- Weatherproof roof of a robotic mower's electronics housing; sun, rain, IP44; 30,000 a year.
- Datum: lawn under the drive axle's middle; x rearward, y right, z up, mm.
- Tub flange at z 128, x −392 to 100, y ±152. It carries a 3.5 mm sealing cord, 4 mm dowels at (−182, ±146.5), and 4.2 mm screws from below at (94.5, ±72), (−62, ±114.5), (−155, ±146.5), (−262, ±146.5), (−334.5, ±98), (−386.5, ±20).
- Cutter at (−197, 77) rises to z 200. Its 8 mm rods end at z 206.5, at (−144.2, 55.6) and (−141.7, 90.7), and need side support.
- An 11 mm height shaft emerges at (−113, 71), z 211. Its dial turns 270° and has a 50° lug at 23 mm radius; 3 Nm at the ends.
- Control pod on z 168, x −210 to −82, y −91 to 13; its stop button at (−112, −39) takes 200 N.
- Nine 14 mm warning signs on the rear wall.
- White 3.5 mm shell above, with 0.6 mm of air over the deck's rear haunches; 4.2 mm screws from below at (−280, ±112), (−149, 129), (−130, −106), (20, ±90). Ribbed cover on z 168, 4.2 mm screws at (4, ±29.5). Cap on the hump, three 2.9 mm screws at 25 mm radius round the cutter's axis. All these screws pierce the roof and have bonded sealing washers.
- Pod screws, 4.2 mm, at (−197, −78), (−197, 0), (−147, −80), (−147, 2). They and a 9 × 24 mm opening for the display's lead at (−170, −28) pierce the roof inside the pod's foam gasket.
- 3 mm rain pins at (86, 41) and (86, 49); 14 mm grommet at (−250, 126); 6 mm vent at (−250, −70); the dial's 6 mm detent ball and its spring at (−89.7, 47.7); a 10.6 × 2 mm O-ring round the height shaft; the stop button's board under the roof, two 2.9 mm screws at (−112, −56) and (−112, −22).

The deck must seal, stand in the sun and hold several mechanisms in place, so it is one ASA moulding with 3.5 mm walls. Ribs stiffen the roof from below.

A 1.6 mm wall presses 1.1 mm into the sealing cord. The screw bosses stand outside that wall and are blind, so they open no path for water. One dowel enters a round hole and the other a slot, which lets the moulding's shrinkage vary.

A hump and a tower give the cutter its height only where it needs it. Under the tower's roof, two 8.4 mm sockets with funnels catch the rods as the deck comes down.

A raised arc of about 40° on the tower meets the dial's 50° lug and leaves 270° of travel. At 3 Nm it takes about 130 N.

A hollow plinth carries two posts on which the stop button lands. The sign frames on the rear wall are the only undercut and need one side core.

CAD program (CadQuery, mm):

```python
"""Deck."""

import math
import cadquery as cq

WALL = 3.5                  # large mouldings
THIN = 2.2                  # small mouldings
RIB, RIB_H = 2, 9
DRAFT = 1.5
GAP = 0.6                   # between covers
BOSS_D, PILOT_D, CLEAR_D = 8.4, 3.4, 4.6                    # for 4.2 mm screws
SMALL_BOSS_D, SMALL_PILOT_D, SMALL_CLEAR_D = 6, 2.3, 3.2    # for 2.9 mm screws
BOARD_T = 1.6
SEALING_T = 1               # bonded washers under screws that pass through the sealed housing
TOP_Y = [0, 30, 60, 80, 100, 122, 150, 200]
TOP_ROWS = {-445: [112, 112, 111, 111, 112, 114, 116, 118],
            -410: [137, 136, 135, 134, 136, 139, 140, 141],
            -362: [163, 162, 159, 156, 157, 161, 164, 166],
            -312: [182, 181, 177, 173, 174, 180, 184, 186],
            -260: [194, 193, 189, 185, 185, 191, 194, 196],
            -200: [197, 196, 192, 189, 190, 195, 198, 200],
            -140: [192, 191, 189, 188, 192, 197, 200, 201],
            -80: [181, 181, 181, 186, 194, 198, 199, 198],
            -25: [176, 176, 177, 186, 196, 196, 190, 182],
            25: [176, 176, 177, 186, 196, 192, 181, 172],
            65: [175, 175, 176, 183, 191, 186, 176, 169],
            105: [172, 172, 172, 175, 179, 176, 170, 165]}
SHELL_SCREWS = [(-280, 112), (-280, -112), (-149, 129), (-130, -106), (20, 90), (20, -90)]
SEAM_Z, DECK_Z = 128, 168
DECK = [(100, -88, 25), (100, 88, 25), (55, 120, 45), (-108, 120, 20), (-140, 152, 25), (-285, 152, 40), (-392, 52, 30), (-392, -52, 30),
        (-285, -152, 40), (-140, -152, 25), (-108, -120, 20), (55, -120, 45)]
DECK_BREAK_X, DECK_SLOPE = -305, 18
DECK_SCREWS = [(94.5, 72), (-62, 114.5), (-155, 146.5), (-262, 146.5), (-334.5, 98), (-386.5, 20)]  # on each side
DOWEL = (-182, 146.5)
DOWEL_D = 4
HAUNCH_X, HAUNCH_Y, HAUNCH_DRAFT = -55, 74, 30
SPINDLE = (-197, 77)
HUMP_D = 114
HUMP_Z = 208
HUMP_SCREW_R = 25
DIAL, TOWER_D, TOWER_Z, TOWER_DRAFT, TOWER_EDGE = (-113, 71), 94, 211, 6, 5
TOWER_BLEND, TOWER_BLEND_ARC = 4.5, (212, 372)
POD = [(-210, -91, 20), (-82, -91, 20), (-82, 13, 20), (-210, 13, 20)]
POD_Y = -39
POD_WALL = 2.6
POD_SCREWS = [(-197, -78), (-197, 0), (-147, -80), (-147, 2)]
BULKHEAD_X = -136.2                                         # parts the pod's sealed room from the stop button's, which drains
POD_DRY = [POD[0], *((BULKHEAD_X + POD_WALL / 2, y, 4) for x, y, r in POD[1:3]), POD[3]]
STOP = (-112, POD_Y)
PLINTH, PLINTH_Z, STOP_PIN_H = (27, 82), 191, 10            # the deck's hollow plinth under the stop button
STOP_SPRING_Y = 17
DRUM_X = 4
DRUM_SCREWS = [(DRUM_X, 29.5), (DRUM_X, -29.5)]
RAIN = (86, 45)
RAIN_PITCH = 8
RAIN_Z = 172
RAIN_D = 3
RAIN_RIBS = (22, 26.5, 31)
TILES, TILE_PITCH, TILE_SIZE, TILE_Z, TILE_LINE = 9, 16, 14, 145, (1, 0.4)          # frames of the warning signs on the rear wall
DECK_RIBS = [*(((x, -150), (x, y)) for x, y in ((-296, 150), (-266, 150), (-230, 14), (-185, 12), (-139, 16), (-88, 20), (-58, 150), (-25, 150), (34, 150), (64, 150))),
             *(((x0, y), (x1, y)) for x0, x1, y in ((-296, -58, -94), (-296, -139, -48), (-296, -139, -9), (-88, 99, -48), (-88, 99, -9), (-58, 99, 58)))]
GROMMET, VENT, RIBBON = (-250, 126), (-250, -70), (-170, -28)
GROMMET_D = 14
SEAL_RIGHT = [(92.5, 53, 6), (85.5, 61, 6), (85.5, 80, 11), (50, 105.5, 30), (-114, 105.5, 34), (-146, 137.5, 10), (-279, 137.5, 25), (-377.5, 45.5, 15)]
SEAL = SEAL_RIGHT + [(x, -y, r) for x, y, r in SEAL_RIGHT[::-1]]
SEAL_D, SEAL_SQUEEZE, SEAL_TONGUE = 3.5, 1.1, 1.6
STOP_BOARD_Z = PLINTH_Z - THIN - 2.8 - BOARD_T
STOP_HOLES = [(0, -STOP_SPRING_Y), (0, STOP_SPRING_Y)]
DIAL_TURN = 270
DIAL_LUG_ARC = 50
DIAL_LUG_R = 23.2
CAM_LEAD_IN = 2
CAM_STUB = 11
DETENT_R = 33
DETENT_SEAT = 194
BALL_D = 6
GUIDE_R = 57
GUIDE_ANGLE = 18
GUIDE_D = 8
GUIDE_SOCKET = (14, 6)
GUIDE_LEAD_IN = 1.5
GUIDE_PLAY = 0.4


def tan(degrees):
    return math.tan(math.radians(degrees))


def polar(r, degrees, centre=(0, 0)):
    return centre[0] + r * math.cos(math.radians(degrees)), centre[1] + r * math.sin(math.radians(degrees))


def both(points):
    """The points and their mirror images on the other side of the mower."""
    return [(x, side * y) for x, y in points for side in (1, -1)]


def box(x, y, length, width, r):
    return [(x + i * length / 2, y + j * width / 2, r) for i, j in ((-1, -1), (1, -1), (1, 1), (-1, 1))]


def outline(corners, z=0, inset=0):
    """A closed outline through corners (x, y) or (x, y, radius), moved inward by inset."""
    points = [cq.Vector(c[0], c[1], z) for c in corners]
    sense = math.copysign(1, sum(a.cross(b).z for a, b in zip(points, points[1:] + points[:1])))
    bends = []
    for k, (corner, point) in enumerate(zip(corners, points)):
        into, out = (point - points[k - 1]).normalized(), (points[(k + 1) % len(points)] - point).normalized()
        turn = math.atan2(into.cross(out).z, into.dot(out))
        point = point + cq.Vector(-(into + out).y, (into + out).x, 0) * (sense * inset / (1 + into.dot(out)))
        r = max(corner[2] - inset * sense * math.copysign(1, turn), 0.4) if len(corner) > 2 else 0
        reach = r * abs(math.tan(turn / 2))
        bends.append((point - into * reach, point + (out - into).normalized() * (r / math.cos(turn / 2) - r), point + out * reach, r))
    edges = []
    for (start, middle, end, r), following in zip(bends, bends[1:] + bends[:1]):
        edges += [cq.Edge.makeThreePointArc(start, middle, end)] if r else []
        edges.append(cq.Edge.makeLine(end, following[0]))
    return cq.Wire.assembleEdges(edges)


def stepped(corners, steps):
    """A solid through copies of an outline at (height, inset)."""
    return cq.Solid.makeLoft([outline(corners, z, inset) for z, inset in steps], True)


def drafted(corners, z0, z1, inset=0, draft=DRAFT):
    """A prism that narrows from z0 toward z1."""
    return stepped(corners, [(z0, inset), (z1, inset + abs(z1 - z0) * tan(draft))])


def band(corners, tip, root, inset, t, draft=0.5):
    """A closed wall, t thick at its free edge, whose middle lies inset inside an outline."""
    return drafted(corners, tip, root, inset - t / 2, -draft).cut(drafted(corners, tip, root, inset + t / 2, draft))


def turned(profile, at=(0, 0), arc=(0, 360)):
    """A solid of revolution about an upright axis, from (radius, height) points."""
    upright = outline(profile).rotate(cq.Vector(0, 0, 0), cq.Vector(1, 0, 0), 90)
    solid = cq.Solid.revolve(upright, [], arc[1] - arc[0], cq.Vector(0, 0, 0), cq.Vector(0, 0, 1))
    return solid.moved(cq.Location((*at, 0), (0, 0, 1), arc[0]))


def tube(at, tip, root, r0, r1, draft=0.5, arc=(0, 360)):
    """A round wall from radius r0 to r1 at its free edge."""
    more = abs(root - tip) * tan(draft)
    return turned([(r0, tip), (r1, tip), (r1 + more, root), (r0 - more, root)], at, arc)


def taper(at, z0, z1, d, draft=0.5):
    """A round boss or hole, d across at z0, that narrows toward z1; a negative draft widens it."""
    return turned([(0, z0), (d / 2, z0), (d / 2 - abs(z1 - z0) * tan(draft), z1), (0, z1)], at)


def rod(at, z0, z1, d):
    return taper(at, z0, z1, d, 0)


def boss(at, tip, root, d=BOSS_D):
    return taper(at, tip, root, d, -0.5)


def pilot(at, mouth, end, d=PILOT_D):
    return taper(at, mouth, end, d + 0.1, 0.5)


def rib(a, b, tip, root, t=RIB, draft=0.5):
    """A wall from a to b in plan, t thick at its free edge."""
    x, y = b[0] - a[0], b[1] - a[1]
    length = math.hypot(x, y)
    wall = drafted(box(length / 2, 0, length, t, 0.6), tip, root, draft=-draft)
    return wall.moved(cq.Location((*a, 0), (0, 0, 1), math.degrees(math.atan2(y, x))))


def pair(shape):
    return [shape, shape.mirror("XZ")]


def spread(origin, offsets):
    return [(origin[0] + x, origin[1] + y) for x, y in offsets]


def circle_of(r, count, start=0, centre=(0, 0)):
    return [polar(r, start + 360 * k / count, centre) for k in range(count)]


def within(body, shapes):
    return [s for shape in shapes for s in shape.intersect(body).Solids()]


def join(body, *shapes):
    return body.fuse(*shapes).clean()


def cut(body, *shapes):
    return body.cut(*shapes).clean()


STOP_SPRINGS = spread(STOP, STOP_HOLES)
HUMP_SCREWS = circle_of(HUMP_SCREW_R, 3, 60)
TO_DIAL = math.degrees(math.atan2(DIAL[1] - SPINDLE[1], DIAL[0] - SPINDLE[0]))
GUIDES = [polar(GUIDE_R, TO_DIAL + side * GUIDE_ANGLE) for side in (-1, 1)]
RAIN_PINS = spread(RAIN, [(0, -RAIN_PITCH / 2), (0, RAIN_PITCH / 2)])
DETENT = polar(DETENT_R, -45, DIAL)


def below_top(depth):
    """All that lies deeper than depth under the shell's top."""
    xs, ys = list(TOP_ROWS), [-y for y in TOP_Y[:0:-1]] + TOP_Y
    zs = [row[:0:-1] + row for row in TOP_ROWS.values()]

    def lean(i, j):
        i0, i1, j0, j1 = max(i - 1, 0), min(i + 1, len(xs) - 1), max(j - 1, 0), min(j + 1, len(ys) - 1)
        return math.hypot(1, (zs[i1][j] - zs[i0][j]) / (xs[i1] - xs[i0]), (zs[i][j1] - zs[i][j0]) / (ys[j1] - ys[j0]))

    run = [y - ys[0] for y in ys]
    sections = []
    for i, x in enumerate(xs):
        crown = cq.Edge.makeSpline([cq.Vector(x, y, zs[i][j] - depth * lean(i, j)) for j, y in enumerate(ys)], parameters=run)
        corners = [crown.endPoint(), cq.Vector(x, ys[-1], 10), cq.Vector(x, ys[0], 10), crown.startPoint()]
        sections.append(cq.Wire.assembleEdges([crown, *(cq.Edge.makeLine(a, b) for a, b in zip(corners, corners[1:]))]))
    return cq.Solid.makeLoft(sections)


def towers(depth, z0, z_hump, z_dial):
    """The hump over the blade motor and the tower under the dial."""
    return [taper(at, top, z0, d - 2 * depth + 2 * (z - top) * tan(TOWER_DRAFT), -TOWER_DRAFT)
            for at, d, z, top in ((SPINDLE, HUMP_D, HUMP_Z, z_hump), (DIAL, TOWER_D, TOWER_Z, z_dial))]


def deck_roof(x):
    return DECK_Z - max(DECK_BREAK_X - x, 0) * tan(DECK_SLOPE)


def deck_body(depth):
    """The deck with its haunches and towers as a solid, less depth."""
    edge = (DECK_Z - 3 - SEAM_Z) * tan(DRAFT)
    lid = stepped(DECK, [(SEAM_Z - depth, depth), (DECK_Z - 3 - 0.3 * depth, depth + edge), (DECK_Z + 27 - 0.3 * depth, depth + edge + 30 * tan(HAUNCH_DRAFT))])
    roof = (
        cq.Workplane("XZ")
        .polyline([(-400, 110), (-400, deck_roof(-400) - depth), (DECK_BREAK_X, DECK_Z - depth), (110, DECK_Z - depth), (110, 110)])
        .close()
        .extrude(260, both=True)
        .val()
    )
    haunch = drafted([(HAUNCH_X, HAUNCH_Y), (104, HAUNCH_Y), (104, 140), (HAUNCH_X, 140)], DECK_Z - 8, DECK_Z + 40, depth - 1, 6)
    room = join(roof, *within(below_top(WALL + GAP + depth), pair(haunch)))
    inside = drafted(DECK, DECK_Z - 8, TOWER_Z + 4, depth + 3.5, 1)
    hump, tower = towers(depth, DECK_Z - 1.5 - depth * 1.5, HUMP_Z - depth, TOWER_Z - depth)
    tower = cq.Workplane(obj=tower).edges("%CIRCLE and >Z").fillet(max(TOWER_EDGE - depth, 1)).val()
    return join(lid.intersect(room), *within(inside, [hump, tower]))


def make_deck_blank():
    """The deck without the frames on its rear wall, which a side core forms."""
    roof, hump, tower = DECK_Z - WALL, HUMP_Z - WALL, TOWER_Z - WALL
    wells = [at for at in SHELL_SCREWS if at[0] > HAUNCH_X]
    middle = deck_body(WALL / 2)

    deck = join(deck_body(0), drafted(box(*RAIN, 12, 21, 5.5), DECK_Z - 1, RAIN_Z, draft=8))
    foot, r = TOWER_D / 2 + (TOWER_Z - DECK_Z) * tan(TOWER_DRAFT), TOWER_BLEND
    deck = join(deck, turned([(foot - 2, DECK_Z - 1), (foot + r, DECK_Z - 1), (foot + r, DECK_Z - 0.1), (foot - 0.1, DECK_Z - 0.1, r),
                              (foot - 0.1 - (r + 1) * tan(TOWER_DRAFT), DECK_Z + r + 1), (foot - 2, DECK_Z + r + 1)],
                             DIAL, TOWER_BLEND_ARC))
    deck = join(deck, *(rib((RAIN[0] - 5, y), (RAIN[0] + 6, y), DECK_Z + 2, DECK_Z - 1, 1.6) for y in RAIN_RIBS))
    deck = cut(deck, deck_body(WALL), drafted(box(RAIN[0] - 0.5, RAIN[1], 5.6, 15, 2.5), roof - 1, RAIN_Z - 4))
    deck = join(deck, *within(middle, [band(SEAL, SEAM_Z + SEAL_D - SEAL_SQUEEZE, TOWER_Z, 0, SEAL_TONGUE)]))     # sealing wall
    deck = join(deck, *within(middle, [*(boss(at, SEAM_Z, 190) for at in both([*DECK_SCREWS, DOWEL])), *(boss(at, roof, 205, 16) for at in wells)]))
    deck = join(deck, *within(middle, within(drafted(SEAL, SEAM_Z, 210, draft=0), [rib(a, b, roof - RIB_H, 200) for a, b in DECK_RIBS])))
    deck = cut(deck, *within(deck_body(WALL - 0.6), [pilot(at, SEAM_Z, roof + 0.4, PILOT_D + 0.1) for at in both(DECK_SCREWS)]))
    deck = cut(deck, taper(DOWEL, SEAM_Z, roof - 2, DOWEL_D + 0.15), drafted(box(DOWEL[0], -DOWEL[1], DOWEL_D + 0.15, DOWEL_D + 1, 2), SEAM_Z, roof - 2, draft=0.5))
    deck = cut(deck, *(taper(at, DECK_Z, 205, 11, -0.5) for at in wells))
    deck = join(deck, drafted(box(*STOP, *PLINTH, 6), DECK_Z - 1, PLINTH_Z))
    deck = cut(deck, drafted(box(*STOP, *PLINTH, 6), roof, PLINTH_Z - THIN, THIN - 0.1))
    deck = join(deck, *(boss(at, *ends, SMALL_BOSS_D) for at in STOP_SPRINGS for ends in ((PLINTH_Z + STOP_PIN_H, PLINTH_Z - 1), (STOP_BOARD_Z + BOARD_T, PLINTH_Z - 1))))
    deck = cut(deck, *(pilot(at, STOP_BOARD_Z + BOARD_T, PLINTH_Z + STOP_PIN_H - THIN, SMALL_PILOT_D) for at in STOP_SPRINGS))
    deck = join(deck, *cut(band(POD_DRY, DECK_Z + 4, DECK_Z - 1, POD_WALL + 1.7, 1.6), *(rod(at, roof, DECK_Z + 5, BOSS_D + 2) for at in POD_SCREWS)).Solids())
    deck = join(deck, boss(DIAL, tower - 5, tower + 1, CAM_STUB + 7), boss(DETENT, DETENT_SEAT - 2, tower + 1, BALL_D + 4.5))
    deck = join(deck, tube(DIAL, TOWER_Z + 4, TOWER_Z - 1, DIAL_LUG_R - 1.3, DIAL_LUG_R + 1.3, arc=(0.2, 360 - DIAL_TURN - DIAL_LUG_ARC - 0.2)))     # end stop of the dial
    deck = cut(deck, taper(DIAL, tower - 5, TOWER_Z, CAM_STUB + 0.3), rod(DIAL, TOWER_Z - 2.8, TOWER_Z, CAM_STUB + 3), taper(DETENT, DETENT_SEAT, TOWER_Z, BALL_D + 0.05, -0.5))
    deck = cut(deck, taper(DIAL, tower - 5, tower - 4.5 + CAM_LEAD_IN, CAM_STUB + 0.3 + 2 * CAM_LEAD_IN, 45))     # funnel for the cam's end
    mouth, bore = tower - GUIDE_SOCKET[1], GUIDE_D + GUIDE_PLAY
    deck = join(deck, *(boss(at, mouth, tower + 1, GUIDE_SOCKET[0]) for at in spread(SPINDLE, GUIDES)))
    deck = cut(deck, *(hole for at in spread(SPINDLE, GUIDES)
                       for hole in (taper(at, mouth, tower, bore), taper(at, mouth, mouth + GUIDE_LEAD_IN + 0.5, bore + 2 * GUIDE_LEAD_IN, 45))))
    deck = cut(deck, *(rod(at, roof - 1, DECK_Z + 1, CLEAR_D) for at in SHELL_SCREWS + POD_SCREWS + DRUM_SCREWS))
    deck = cut(deck, *(rod(at, hump, HUMP_Z, SMALL_CLEAR_D) for at in spread(SPINDLE, HUMP_SCREWS)))
    deck = cut(deck, *(taper(at, roof, roof + SEALING_T, 9.6, 3) for at in SHELL_SCREWS + DRUM_SCREWS),
               *(taper(at, hump, hump + SEALING_T, 7.6, 3) for at in spread(SPINDLE, HUMP_SCREWS)))
    deck = cut(deck, *(rod(at, roof, RAIN_Z, RAIN_D - 0.08) for at in RAIN_PINS))
    return cut(deck, rod(GROMMET, roof, DECK_Z, GROMMET_D), rod(VENT, roof, DECK_Z, 6), drafted(box(*RIBBON, 9, 24, 2), roof, DECK_Z))


(width, depth), wall = TILE_LINE, DECK[0][0] - (TILE_Z - SEAM_Z) * tan(DRAFT)
tile = band(box(0, 0, TILE_SIZE, TILE_SIZE, 1.5), -depth, 1, width / 2, width, 3)
deck = cut(make_deck_blank(), *(tile.moved(cq.Location((wall, TILE_PITCH * (k - TILES // 2), TILE_Z), (0, 1, 0), 90)) for k in range(TILES)))

result = cq.Workplane("XY").newObject(deck.Solids())
```
